Design the layer between a small drone's battery and the open deck that carries it. It should stop the pack sliding and keep it off the hard plastic. We build 300 drones a year.

The datum is the centre of four M2 screws on a 20 mm square, below the deck. A driver with a 1.5 mm hex tip must still reach them once your part is on. The deck's top is flat: two rails about 4 mm wide, 10 mm either side of the datum, joined by a bar at each end. Over each screw the rail widens to a 7.8 mm eye, with a 4.2 mm hole for the driver.

The pack is 28 mm wide, 57 mm long and weighs 68 g; its centre is 12.2 mm forward of the datum. A strap 20 mm wide and 1.2 mm thick runs down both its sides, centred 6 mm forward, and passes under the deck. A 1 m fall brings 0.67 J, and the deck yields at about 280 N.

Soft foam grips the pack under the strap's pull and beds it on two narrow rails. I take 2 mm self-adhesive sheet, so the pad needs no fasteners and peels off again. It will not save the deck in the fall: 0.67 J over 2 mm is still 330 N.

The outline is cut by laser, which needs no die for 300 pieces. The holes and slots are cut first, while the sheet still holds the pad in place.

The pad is 54 mm long, so the pack overhangs it by under 2 mm at each end. Two slots, 23 x 3 mm, let the strap pass close against the pack's sides. At 43 mm wide, the pad keeps 5.4 mm of foam outside each slot. Four 3 mm holes on the 20 mm square pass the driver and leave at least 1.6 mm of foam beside the slots.

The part in FreeCAD (millimetres):

```python
"""Battery pad. The origin is straight above the datum, on the deck's top; forward is -y, and z runs up."""

import math
import FreeCAD as App
import Part
from FreeCAD import Vector

SMALL_SQUARE = 20
FOAM_W, FOAM_FRONT, FOAM_REAR, FOAM_T, FOAM_CORNER, FOAM_HOLE, STRAP_SLOT = 43, -39, 15, 2, 6, 3, (3, 23)
PACK_W = 28
STRAP_T = 1.2
STRAP_Y = -6


def square(side, y=0, turned=False):
    """The four holes of a board mount."""
    return [(round(side / math.sqrt(2) * math.cos(a), 3), round(y + side / math.sqrt(2) * math.sin(a), 3))
            for a in (math.radians(90 * k + (0 if turned else 45)) for k in range(4))]


def slot(x, y, width, length, height):
    """A round-ended slot along y, centred on (x, y)."""
    r = width / 2
    h = length / 2 - r
    a, b = Vector(x + r, y - h, 0), Vector(x + r, y + h, 0)
    c, d = Vector(x - r, y + h, 0), Vector(x - r, y - h, 0)
    outline = Part.Wire([
        Part.LineSegment(a, b).toShape(),
        Part.Arc(b, Vector(x, y + h + r, 0), c).toShape(),
        Part.LineSegment(c, d).toShape(),
        Part.Arc(d, Vector(x, y - h - r, 0), a).toShape(),
    ])
    return Part.Face(outline).extrude(Vector(0, 0, height))


STACK_HOLES = square(SMALL_SQUARE)

pad = Part.makeBox(FOAM_W, FOAM_REAR - FOAM_FRONT, FOAM_T, Vector(-FOAM_W / 2, FOAM_FRONT, 0))
corners = [e for e in pad.Edges if e.BoundBox.ZLength > FOAM_T / 2]
pad = pad.makeFillet(FOAM_CORNER, corners)

cuts = [slot(side * (PACK_W + STRAP_T) / 2, STRAP_Y, STRAP_SLOT[0], STRAP_SLOT[1], FOAM_T) for side in (1, -1)]
cuts += [Part.makeCylinder(FOAM_HOLE / 2, FOAM_T, Vector(x, y, 0)) for x, y in STACK_HOLES]  # the driver's ways
pad = pad.cut(cuts)

result = pad
Part.show(result)
```
